Lead the air of a robot vacuum from its dust container to its fan. Datum: fan axis at the fan's inlet face, x away from the container, heights upward, in mm.

- Fan inlet: 28 across, facing up. A foam ring of 40 × 32, 3 thick, seals on it and is to be squeezed by 1.
- Container outlet: 34 wide and 8.5 high, centred at height 9, in an upright face at x = −44.7. A foam frame 3 thick seals there, squeezed by 0.8 as the container slides past.
- The robot's ceiling is at height 20.8. Two bosses hang from it at (−30, ±25) and end at height 4; they take ST2.9 screws from below.
- Suction up to 8 kPa when the air path is blocked.
- Fine dust only. Make 60,000 each year.

Air has to turn from sideways to down within 14 mm of height, so the duct is a flat box, 40 mm wide, with the fan's hole in its lower face. It runs from x = −42.5 to 20.

I mould it in PC-ABS in one piece. A single slide, drawn out through the mouth, forms the whole passage, so there is no seam to leak. The passage narrows slightly inward, from 36 × 10.7 mm, to let that slide go.

At 8 kPa the 1.6 mm wall over a 36 mm span sees 0.008 × 36² / (2 × 1.6²) = 2 MPa, so it needs no ribs.

The lower face stands 2 mm above the fan and leaves the 3 mm foam its 1 mm squeeze. The hole is 32 mm, wider than the fan's inlet, so a small offset does no harm. Two ears, 2 mm thick, take the screws.

The model, in CadQuery:

```python
"""Fan duct. Leads from the container's outlet to the fan's eye. z points down, and the fan's inlet face lies at z = 44: height = 44 - z."""

import math
import cadquery as cq

DRAFT = 0.6
RIB = 2.0
SMALL_BLEND = 0.7
CLEAR = 3.2
FAN_EYE_D = 32
DUCT_Z, DUCT_HALF, DUCT_MOUTH, DUCT_EARS = (28, 42), 20, -42.5, [(-30, 25), (-30, -25)]


def prism(base, w, h, r, length):
    """A rounded rectangle on the base workplane, which narrows by the draft along its length."""
    inset = abs(length) * math.tan(math.radians(DRAFT))
    foot = cq.Sketch().rect(w, h).vertices().fillet(r)
    tip = cq.Sketch().rect(w - 2 * inset, h - 2 * inset).vertices().fillet(r - inset)
    return base.placeSketch(foot, tip.moved(cq.Location((0, 0, length)))).loft(ruled=True)


def fan_duct_room():
    x0, x1 = DUCT_MOUTH - 12, DUCT_HALF - RIB
    base = cq.Workplane("YZ", origin=(x0, 0, sum(DUCT_Z) / 2))
    room = prism(base, 2 * DUCT_HALF - 3.4, DUCT_Z[1] - DUCT_Z[0] - 3.0, 1.6, x1 - x0)
    return room.faces(">X").edges().fillet(SMALL_BLEND)


body = prism(
    cq.Workplane("XY", origin=((DUCT_MOUTH + DUCT_HALF) / 2, 0, DUCT_Z[1])),
    DUCT_HALF - DUCT_MOUTH, 2 * DUCT_HALF, 1.5, DUCT_Z[0] - DUCT_Z[1],
)
ears = (
    cq.Workplane("XY", origin=(0, 0, DUCT_Z[1]))
    .center(DUCT_EARS[0][0], 0)
    .slot2D(math.dist(*DUCT_EARS) + 8, 8, 90)
    .extrude(-RIB)
)

duct = (
    body.union(ears)
    .cut(fan_duct_room())
    .copyWorkplane(cq.Workplane("XY", origin=(0, 0, DUCT_Z[1])))
    .pushPoints([(0, 0)])
    .circle(FAN_EYE_D / 2)
    .cutBlind(-3)
    .pushPoints(DUCT_EARS)
    .circle(CLEAR / 2)
    .cutBlind(-RIB)
)

result = duct
```
